- Hard centre of a small roller on a mecanum wheel. A robot has 36, so 72,000 are needed a year.
- Datum: roller's middle, on its axis.
- Turns freely on a fixed hardened steel pin, 2 mm across, without oil.
- Runs between two plastic lugs whose faces are 12.8 mm either side of the middle.
- Carries a soft tyre, 24.5 mm long, with an outside radius of 6 mm amid and 4.5 mm at the ends. The tyre must neither slip off nor rub on the lugs.
- Up to 165 N across the roller when a child leans on the robot; 2 N when driving.
- Classroom dust and hair.

Polypropylene slides on steel without oil, and a TPE tyre bonds to it when moulded over. At this number a multi-cavity mould is the natural choice.

The core is a double cone, 7 mm across at the belly and 5.2 mm at the ends. The belly locks it in the tyre along the axis, in addition to the bond, and leaves 2.5 mm of soft material at the crown. The mould parts at the belly.

Two core pins meet there to form the bore. It is 2.15 mm at the middle, for free running on the 2 mm pin, and widens toward the ends as draft. The bore's edges are chamfered by 0.3 mm, so the steel pin finds its way in.

The length is 25 mm, which gives 0.6 mm of end play between the lugs. The core stands 0.25 mm proud of the tyre at each end, so hard plastic touches the lugs and the tyre doesn't drag.

The part in CadQuery (millimetres):

```python
"""Roller core."""

from math import radians, tan
import cadquery as cq

DRAFT = 1
CORE_BORE = 2.15
CORE_END_D = 5.2
CORE_MID_D = 7
CORE_L = 25


def slope(degrees):
    return tan(radians(degrees))


def make_roller_core():  # its belly locks it in the tyre and shares the pin's bending
    bore_r = CORE_BORE / 2
    bore_end_r = bore_r + CORE_L / 2 * slope(DRAFT * 0.55)
    return (
        cq.Workplane("XZ")
        .polyline(
            [
                (bore_r, 0),
                (bore_end_r, CORE_L / 2),
                (CORE_END_D / 2, CORE_L / 2),
                (CORE_MID_D / 2, 0),
                (CORE_END_D / 2, -CORE_L / 2),
                (bore_end_r, -CORE_L / 2),
            ]
        )
        .close()
        .revolve(360, (0, 0, 0), (0, 1, 0))
        .faces("|Z")
        .edges(cq.selectors.RadiusNthSelector(0))
        .chamfer(0.3)
    )


result = make_roller_core()
```
